Please design the elastic core of a soft robot beam that can be locked in a bend. A coat of batik wax, about 4.5 g, does the locking. It goes on in two quick dips at about 75 °C and must drain freely, leaving openings you can see through.

Take the high end of the beam as datum. The crown of the bend is 35 mm along, and the other end is at 70 mm. Cold wax holds the beam bent 55 degrees from straight, so with 125 degrees between its two legs, and with the underside inside the bend. Show the core in that state. Warmed above 60 °C and unloaded, it must return to straight by itself.

A fingertip pushing on one leg with about 0.25 N must be enough to bend it warm. In use it carries only itself and the wax, with the low end on a table and the high end on a soft support.

With its coat, and straight, it must fit a clamp opening of 32 by 24 mm. The core alone may weigh 5 g. We need 10 a year.

The core has to be a weak spring that wax can coat all through, so I make it an open lattice. It is printed in one piece in rubber-like resin of 0.67 MPa. It is printed straight, because the printed shape is the one it returns to; the bend shown is elastic.

Eleven ribs are printed 7 mm apart, which puts the last one 70 mm from the first. Each has a round rim, cut off flat and open below, round a grid of 6.5 by 6 mm cells. The bars are 1.3 by 1 mm, so bare windows are 5.2 by 4.7 mm. With wax about 2 mm wide on each bar, some 4 mm stays open to drain.

Twelve stringers, 1.1 mm square, run through the ribs. Folded to a 2 mm radius, one pulls back with only 0.67 × 0.122 / 2 = 0.04 N mm, which a thin wax sleeve can hold.

The first five ribs keep their printed line. The bend is taken up beyond them, where the ribs also lean and twist, since a square lattice shears easily. The straight section is 27.3 by 19.6 mm, which leaves room for the coat.

The model, in CadQuery:

```python
"""Waxed lattice. The print while the wax holds it bent. It lies inside the wax

The origin is at the crown, in the middle rib; the high end, from which the brief measures, lies toward -X.
"""

from math import asin, cos, pi, radians, sin, sqrt
import cadquery as cq

RIBS, PITCH = 11, 7
CELL_W, CELL_H = 6.5, 6  # the grid in a rib
BAR_W, BAR_T = 1.3, 1  # the flat bars of a rib, in its face and along the beam
STRINGER = 1.1  # square
BOW = 35  # from the side a rib is an arc: upright at its feet, and leaning by this angle at its top
RIM_R = 2
FOOT = -4 / 3  # the flat underside
BARS = (-1, 0, 1)
SPARE = 0.2  # the uprights run on past the underside and are cut off there
RIB_H = CELL_H * (RIM_R - FOOT)


def half_chord(offset):
    return sqrt(RIM_R**2 - offset**2)


def turn(axis, angle):
    return cq.Location(cq.Vector(0, 0, 0), cq.Vector(*axis), angle)


STRINGERS = [*((across, up) for across in BARS for up in BARS), (-RIM_R, 0), (RIM_R, 0), (0, RIM_R)]


class Rib:
    def __init__(self, x, y=0, z=0, heading=0, lean=0, roll=0, bow=BOW, knee=FOOT, sway=0, dip=0, slant=0):
        self.x, self.y, self.z = x, y, z
        self.heading, self.lean, self.roll = heading, lean, roll
        self.bow, self.knee, self.sway, self.dip, self.slant = bow, knee, sway, dip, slant


KNEE_EASE = 0.5  # in cells: the fold sets in over this height
STRAIGHT = tuple(Rib(PITCH * i) for i in range(RIBS))  # free of load
ARCH = (  # held by the wax; from the high end to the low end
    *STRAIGHT[:5],
    Rib(32.6, -0.2, 1.5, 1, 27, 4, -5, FOOT, 1.7, 1.8),
    Rib(35, 0.6, -3.3, -5, 40, 0, -14, FOOT, 0.3, -0.5),
    Rib(38.6, 1.5, -8.1, -8, 46, -2, -18, FOOT, -0.5, 0.8),
    Rib(42.2, 2.9, -14.7, -3, 46, 2, -24, FOOT, -0.6, -0.3),
    Rib(45.8, 3.1, -21.2, -4, 45, 8, -27, FOOT, 0.5, -1.3),
    Rib(50.3, 3.2, -26.7, -2, 49, 15, -40, FOOT, 0.6, -1.5),
)
CROWN = cq.Location(cq.Vector(36.8, 0, 11)) * turn((0, 1, 0), 24)  # in the middle rib; the origin of the waxed lattice


def steps(start, end, count):
    return [start + (end - start) * i / count for i in range(count + 1)]


def square_to(way, side):
    return (side - way * side.dot(way)).normalized()


def place(rib):
    return (
        cq.Location(cq.Vector(rib.x, rib.y, rib.z))
        * turn((0, 0, 1), rib.heading)
        * turn((0, 1, 0), rib.lean)
        * turn((1, 0, 0), rib.roll)
    )


def bow_radius(rib):
    return RIB_H / radians(rib.bow)


def spot(rib, across, up, depth=0):
    """A point of a rib, measured from the middle of its feet; depth is square to its face."""
    here, top = (max(level - rib.knee, 0) for level in (up, RIM_R))
    give = here**2 / (here + KNEE_EASE) / (top**2 / (top + KNEE_EASE))
    radius = bow_radius(rib)
    angle = (CELL_H * (up - FOOT) - (rib.dip + rib.slant * across) * give) / radius
    return cq.Vector(radius - (radius - depth) * cos(angle), CELL_W * across + rib.sway * give, (radius - depth) * sin(angle))


def node(rib, across, up):
    """The same point, measured along the beam."""
    return cq.Vector(*(place(rib) * cq.Location(spot(rib, across, up))).toTuple()[0])


def chord(rib):
    """The plane through the feet and the top of a rib."""
    return cq.Plane(cq.Vector(0, 0, 0), cq.Vector(0, 1, 0), cq.Vector(0, 1, 0).cross(spot(rib, 0, RIM_R)))


def flat_bar(plane, points):
    """A band of even width along a curve."""
    path = cq.Edge.makeSpline([cq.Vector(*p) for p in points], parameters=list(range(len(points))))
    sides = []
    for side in (-1, 1):
        across = cq.Vector(0, 0, side * BAR_W / 2)
        offsets = [cq.Vector(*p) + path.tangentAt(i, mode="parameter").cross(across) for i, p in enumerate(points)]
        sides.append([(p.x, p.y) for p in offsets])
    return (
        cq.Workplane(plane)
        .workplane(offset=-PITCH)
        .spline(sides[0])
        .lineTo(*sides[1][-1])
        .spline(sides[1][::-1])
        .close()
        .extrude(2 * PITCH)
    )


def rib_face(rib):
    """The rim and the grid, seen square to the chord, and deep enough for the bow."""
    rim = [(RIM_R * cos(a), RIM_R * sin(a)) for a in steps(asin(FOOT / RIM_R), pi - asin(FOOT / RIM_R), 36)]
    uprights = [[(across, up) for up in steps(FOOT - SPARE, half_chord(across), 12)] for across in BARS]
    crossbars = [[(across, up) for across in steps(-half_chord(up), half_chord(up), 8)] for up in BARS]
    plane = chord(rib)
    face = cq.Workplane()
    for line in (rim, *uprights, *crossbars):
        bar = flat_bar(plane, [plane.toLocalCoords(spot(rib, *n)).toTuple()[:2] for n in line])
        face = face.union(bar)
    return face


STRAIGHT_VOLUME = rib_face(STRAIGHT[0]).val().Volume()


def rib_plate(rib):
    """The face, cut to the arc that the rib has from the side. Rubber keeps its volume, so a rib that is squeezed gets thicker."""
    face = rib_face(rib)
    thickness = BAR_T * max(STRAIGHT_VOLUME / face.val().Volume(), 1)
    bent = Rib(0, bow=rib.bow)
    back, front = (
        [(p.x, p.z) for p in (spot(bent, 0, up, depth) for up in (FOOT, 0, RIM_R + 1))]
        for depth in (-thickness / 2, thickness / 2)
    )
    arc = (
        cq.Workplane("XZ")
        .workplane(offset=-RIB_H)
        .moveTo(*back[0])
        .threePointArc(back[1], back[2])
        .lineTo(*front[2])
        .threePointArc(front[1], front[0])
        .close()
        .extrude(2 * RIB_H)
    )
    return face.intersect(arc).val()


def stringer(ribs, n):
    """A square rod through the same node of every rib."""
    points = [node(rib, *n) for rib in ribs]
    sections = []
    for i, rib in enumerate(ribs):
        near = points[max(i - 1, 0) : i + 2]
        way = sum(((b - a).normalized() for a, b in zip(near, near[1:])), cq.Vector()).normalized()
        plane = cq.Plane(points[i], square_to(way, cq.Plane(place(rib)).yDir), way)
        sections.append(cq.Workplane(plane).rect(STRINGER, STRINGER).val())
    return cq.Solid.makeLoft(sections, True).clean()


def members(ribs):
    """The ribs and stringers of one pose. Ribs of one shape are built once."""
    shapes, plates = {}, []
    for rib in ribs:
        shape = (rib.bow, rib.knee, rib.sway, rib.dip, rib.slant)
        if shape not in shapes:
            shapes[shape] = rib_plate(rib)
        plates.append(shapes[shape].moved(place(rib)))
    return plates + [stringer(ribs, n) for n in STRINGERS]


def lattice(ribs, origin):
    struts = [strut.moved(origin.inverse) for strut in members(ribs)]
    return cq.Workplane(obj=struts[0].fuse(*struts[1:]).clean())


result = lattice(ARCH, CROWN)
```
